At the front of a horizontal measuring arm, this part carries an optical sensor of 40 × 36 × 20 mm, or later a probe of up to 0.5 kg. It seats on the back of an end block 80 mm high, where, measured forward from the block's rear edge and up from mid-height, M5 screws arrive at 7 and ±33 mm and 3 mm dowels at 7 and ±26 mm, and where a switch with an M5 × 0.5 barrel must be held at 5 and 0 mm; the sensor lies against the part's other side with M3 screws at (63, −12) and (41, 2) mm, a cable clip's M3 screw sits at (25, −17), and nothing may pass the sensor's face at 73 mm. If the nose, on the sensor's mid-plane and 13 mm below mid-height, strikes something, it meets 200 N lengthwise, or up to 230 N up and down; the rig stands indoors, and one is built a year.

A flat plate joins the two faces with the fewest pieces. It is milled from 6061-T6 and anodised.

The plate is 80 mm high over its first 27 mm, to match the block, then tapers to 26 mm at the tip. It ends at 73 mm, level with the sensor's face, so it hides nothing from the beam.

**Strength.** A 200 N push acts 14 mm from the plate's mid-plane: half of 20 plus half of 8. At the narrow tip that gives 200 × 14 / (26 × 8² / 6) = 10 MPa in bending, and the twist from a push up or down is about as mild, so strength does not set the thickness.

**Threads set it.** The M5 threads and the fine thread for the switch go right through 8 mm. The three M3 threads are blind and 5.8 mm deep. Their holes have flat floors, which leaves 1.2 mm of metal; a drill's point would cut that to under 0.5 mm.

The model, in FreeCAD:

```python
"""Head plate. x = 0 is the end block's rear edge, and forward is -x; y = 0 lies on the block, and z = 0 is mid-height."""

import FreeCAD as App
import Part
from FreeCAD import Vector

PITCH = {2: 0.4, 2.5: 0.45, 3: 0.5, 4: 0.7, 5: 0.8, 6: 1, 8: 1.25}  # ISO 261, coarse
TAP_DRILL = {2: 1.6, 2.5: 2.05, 3: 2.5, 4: 3.3, 5: 4.2, 6: 5, 8: 6.8}
LEAD_IN = 0.3
SLIDE_W = 80
BLOCK_R = 0.8
TAIL_BLOCK_T = 14
BLOCK_BOLT_X = 33
BLOCK_BOLT_EDGE = 7
BLOCK_DOWEL_X = 26
BLOCK_DOWEL_D = 3
ROD_PLAY = 0.02
SWITCH_D = 5
SWITCH_AT = 5
HEAD_L, HEAD_STRAIGHT, HEAD_TIP, HEAD_R = 73, 27, 26, 1
HEAD_T = 8
PROBE_DROP = 9
PROBE_SCREWS = [(10, -3), (32, 11)]  # from the probe's face and middle
HEAD_CLIP = (-25, -17)
WAYS = {"+Y": Vector(0, 1, 0), "-Y": Vector(0, -1, 0)}


def drill(shape, d, depth, up, at, through=False):
    """Cuts like holes in the face that looks toward "up". Blind holes are threads with a flat-bottomed tapping drill."""
    down = -WAYS[up]
    for p in at:
        point = Vector(*p)
        shape = shape.cut(Part.makeCylinder(d / 2, depth, point, down))
        if not through:
            shape = shape.cut(Part.makeCylinder(TAP_DRILL[d] / 2, depth + 2 * PITCH[d], point, down))
        shape = shape.cut(Part.makeCone(d / 2 + LEAD_IN, d / 2, LEAD_IN, point, down))
    return shape


HEAD_OUTLINE = [(0, -SLIDE_W / 2), (0, SLIDE_W / 2), (-HEAD_STRAIGHT, SLIDE_W / 2), (-HEAD_L, HEAD_TIP / 2),
                (-HEAD_L, -HEAD_TIP / 2), (-HEAD_STRAIGHT, -SLIDE_W / 2)]

corners = [Vector(x, 0, z) for x, z in HEAD_OUTLINE]
part = Part.Face(Part.makePolygon(corners + corners[:1])).extrude(Vector(0, HEAD_T, 0))

# Upright corners: the front ones, then those at the block's rear edge
part = part.makeFillet(HEAD_R, [e for e in part.Edges
                                if e.BoundBox.YLength > HEAD_T / 2 and e.CenterOfMass.x < -HEAD_STRAIGHT / 2])
part = part.makeFillet(BLOCK_R, [e for e in part.Edges
                                 if e.BoundBox.YLength > HEAD_T / 2 and e.CenterOfMass.x > -0.01])

row = TAIL_BLOCK_T - BLOCK_BOLT_EDGE

# Block threads
part = drill(part, 5, HEAD_T, "-Y", [(-row, 0, j * BLOCK_BOLT_X) for j in (-1, 1)], True)
# Block dowels
part = drill(part, BLOCK_DOWEL_D + ROD_PLAY, HEAD_T, "-Y", [(-row, 0, j * BLOCK_DOWEL_X) for j in (-1, 1)], True)
# Switch thread
part = drill(part, SWITCH_D, HEAD_T, "+Y", [(-SWITCH_AT, HEAD_T, 0)], True)
# Probe threads
part = drill(part, 3, 5.8, "+Y", [(x - HEAD_L, HEAD_T, z - PROBE_DROP) for x, z in PROBE_SCREWS])
# Clip thread
part = drill(part, 3, 5.8, "+Y", [(HEAD_CLIP[0], HEAD_T, HEAD_CLIP[1])])

result = part
Part.show(result)
```
